Ten million times a year, a robot drops this clear cover onto a round culture dish, up to 1.5 mm off centre. The dish's rim is 54 mm across, 0.8 mm wide with both edges rounded R0.25, and stands 13 mm above the bench; the lowest 7 mm of the dish's wall must stay bare for fingers. The cover lies loose, lifts off without dragging the dish, lets air in all round and keeps falling dust out. The next dish stands on top on a foot ring 53.4 mm across outside, 0.8 mm wide and 0.6 mm high, with R0.2 edges; it may wander at most 2 mm off the dish below, and the pile presses down with 1.5 N. Use is at 4 to 37 °C after sterilising by radiation. Each cover may weigh 3.5 g, and tools have no slides and leave nothing to trim.

I mould it in clear polystyrene with a 0.8 mm panel and skirt. That makes 3.0 g, where 1.0 mm would give about 3.7 g.

Three half-round ribs under the panel rest on the rim without rocking and leave a 0.4 mm slit for air. They are 3.5 mm long, so they span the rim wherever the lid shifts. The skirt hangs 4.8 mm below the rim, which blocks falling dust and leaves 8.2 mm of wall bare.

The skirt has 0.96 mm of play a side. Its mouth, rounded R0.5 inside, meets the rim at 1.5 mm off centre on a 35° slope.

On top, a ring 55 mm across its crown and 0.7 mm high stops the next foot after 0.37 mm, so a dish stands at most 1.3 mm off the one below. A 3.5 mm gap in the ring holds the gate's pip, 0.4 mm below the crown. Skirt and ring are drafted to pull straight.

The model, in CadQuery:

```python
"""Lid, right way up. z = 0 is the skirt's mouth, 8.2 mm above the bench when the lid lies on the dish."""

from math import radians, tan
import cadquery as cq

PANEL = 0.8  # thickness of the lid's top
CORNER_R = 0.3  # inside corners
EDGE_R = 0.2  # crown of the stacking ring
ROOT_R = 0.2  # the stacking ring's roots
RING_DRAFT = 10  # flanks of the stacking ring and of the gap in it
PIP_D = 1.0
PIP_DRAFT = 2
PIP_SUNK = 0.4  # under the ring's crown, so that nothing stands on the gate's stub
LID_D = 58.0
LID_H = 6.7
LID_DRAFT = 3
SKIRT_W = 0.8
LEAD_IN_R = 0.5  # inside the mouth
SHOULDER_R = 0.4  # outside the stacking ring
RING_D = 55.0  # stacking ring, along the middle of its crown: the foot of the next dish stands inside it
RING_W = 0.7
RING_H = 0.7
RING_GAP = 3.5
RIBS = 3
RIB_L = 3.5
VENT = 0.4  # radius of the half-round ribs, and so the gap over the rim
LID_R = LID_D / 2
RING_R = RING_D / 2
TOP_Z = LID_H - RING_H
CEILING_Z = TOP_Z - PANEL


def skirt_r(z, inset=0.0):
    """Radius of the lid's drafted skirt at height z, inset from its outside."""
    return LID_R - inset - z * tan(radians(LID_DRAFT))


LID_GATE = cq.Vector(RING_R, 0, LID_H - PIP_SUNK)

ring_root = RING_W / 2 + RING_H * tan(radians(RING_DRAFT))
rib_end = (RIB_L + SKIRT_W / 2) / 2
rib = (
    cq.Workplane("XY")
    .moveTo(-rib_end, 0)
    .radiusArc((-rib_end + VENT, VENT), VENT)
    .lineTo(rib_end - VENT, VENT)
    .radiusArc((rib_end, 0), VENT)
    .close()
    .revolve(360, (0, 0, 0), (1, 0, 0))
)

ceiling_corner = (skirt_r(CEILING_Z, SKIRT_W), CEILING_Z)
mouth = (LID_R - SKIRT_W, 0)
shoulder = (skirt_r(TOP_Z), TOP_Z)
outer_root = (RING_R + ring_root, TOP_Z)
inner_root = (RING_R - ring_root, TOP_Z)
section = cq.Sketch().polygon([
    (0, CEILING_Z), ceiling_corner, mouth, (LID_R, 0), shoulder,
    outer_root, (RING_R + RING_W / 2, LID_H),
    (RING_R - RING_W / 2, LID_H), inner_root, (0, TOP_Z), (0, CEILING_Z),
])
for (x, z), radius in (
    (ceiling_corner, CORNER_R),
    (mouth, LEAD_IN_R),
    (inner_root, ROOT_R),
    (outer_root, ROOT_R),
    (shoulder, SHOULDER_R),
):
    section = section.vertices(cq.selectors.NearestToPointSelector((x, z, 0))).fillet(radius).reset()
section = section.vertices(">Y").fillet(EDGE_R).reset()
lid = cq.Workplane("XZ").placeSketch(section).revolve(360, (0, 0, 0), (0, 1, 0))

# Vent ribs, rooted in the skirt
rib = rib.translate((skirt_r(CEILING_Z, SKIRT_W) - RIB_L / 2 + SKIRT_W / 4, 0, CEILING_Z))
for i in range(RIBS):
    lid = lid.union(rib.rotate((0, 0, 0), (0, 0, 1), i * 360 / RIBS))

# Gap in the stacking ring
gap = (
    cq.Workplane("XY", origin=(RING_R, 0, TOP_Z))
    .rect(4 * RING_W, RING_GAP)
    .extrude(RING_H, taper=-RING_DRAFT)
)
lid = lid.cut(gap)

# Gate pip
pip_h = RING_H - PIP_SUNK
pip = cq.Solid.makeCone(
    PIP_D / 2, PIP_D / 2 + pip_h * tan(radians(PIP_DRAFT)), pip_h, LID_GATE, cq.Vector(0, 0, -1)
)
lid = lid.union(cq.Workplane(obj=pip))

result = lid
```
